Holds the spindle bearings of a small welding turntable under the top of a 3 mm sheet-steel frame.

- Datum: the frame's underside, on the spindle's axis.
- The frame has a 40.3 mm hole on the axis and four M5 clearance holes on a 52 mm circle. Screws come from above; nothing below can be held with a spanner.
- Inside sits an insulating sleeve, 35.94 mm outside, bonded with epoxy. Its 40 mm collar rests on the housing's upper end, 8 mm above the datum.
- A gear wheel turns below, its upper face 18 mm under the datum.
- Load: 100 N down the axis and a 10 N m tipping moment.
- Workshop dust; frame and housing are earthed.
- Yearly need: 3,000.

The sleeve needs a round, stiff seat square to the frame, and sheet alone can't give it. A flanged bush turned from 11SMnPb30 does; this steel cuts fast and nothing is welded to it.

The body is 40 mm outside and 23 mm long, from 8 mm above the frame's underside to 15 mm below it. That leaves 3 mm to the wheel. Its upper part centres in the frame's hole with 0.3 mm of play.

The bore is 36 mm, which leaves 0.06 mm for the epoxy and a 2 mm wall. A small chamfer at the top leads the sleeve in.

The flange, 64 mm across and 6 mm thick, is tapped M5 in four places, so no nuts are needed below. The load can tip any way; straight toward one screw, 10 N m pulls it with at most 10 / 0.052 = 192 N. The flange hangs under the sheet, so the 100 N down the axis adds 100 / 4 = 25 N. That makes 217 N, which is little for M5. Flange face and bore are turned in one chucking, so the spindle stands square to the frame.

CAD program (build123d, mm):

```python
"""Bearing housing. z = 0 is its lower end, 15 mm below the frame's underside.

CRADLE_TOP, CRADLE_UNDER and HOUSING_Z are heights from a level 16 mm below that underside; the cradle is the frame.
"""

from build123d import *

SHEET = 3
CRADLE_TOP = 19
CRADLE_UNDER = CRADLE_TOP - SHEET
HOUSING_Z, HOUSING_L, HOUSING_D, HOUSING_BORE = 1, 23, 40, 36
HOUSING_FLANGE_D, HOUSING_FLANGE_T, HOUSING_PCD = 64, 6, 52


def half_section(*outline):
    """The half section of a turned piece, from (diameter, height) corners."""
    with BuildSketch(Plane.XZ, mode=Mode.PRIVATE) as section:
        Polygon(*[(d / 2, z) for d, z in outline], align=None)
    return section.sketch


FLANGE_TOP = CRADLE_UNDER - HOUSING_Z
HOUSING_UPPER = [(HOUSING_D - 1.2, HOUSING_L), (HOUSING_D, HOUSING_L - 0.6), (HOUSING_D, FLANGE_TOP), (HOUSING_FLANGE_D - 1, FLANGE_TOP), (HOUSING_FLANGE_D, FLANGE_TOP - 0.5)]
HOUSING_LOWER = [(HOUSING_FLANGE_D, FLANGE_TOP - HOUSING_FLANGE_T + 0.5), (HOUSING_FLANGE_D - 1, FLANGE_TOP - HOUSING_FLANGE_T), (HOUSING_D, FLANGE_TOP - HOUSING_FLANGE_T), (HOUSING_D, 0.6), (HOUSING_D - 1.2, 0)]
HOUSING_INSIDE = [(HOUSING_BORE + 0.8, HOUSING_L), (HOUSING_BORE, HOUSING_L - 0.4), (HOUSING_BORE, 0)]

with BuildPart() as housing:
    revolve(half_section(*HOUSING_UPPER, *HOUSING_LOWER, *HOUSING_INSIDE[::-1]), Axis.Z)
    with Locations((0, 0, FLANGE_TOP)):
        with PolarLocations(HOUSING_PCD / 2, 4, start_angle=45):
            Hole(5 / 2, HOUSING_FLANGE_T)  # M5

result = housing.part
```
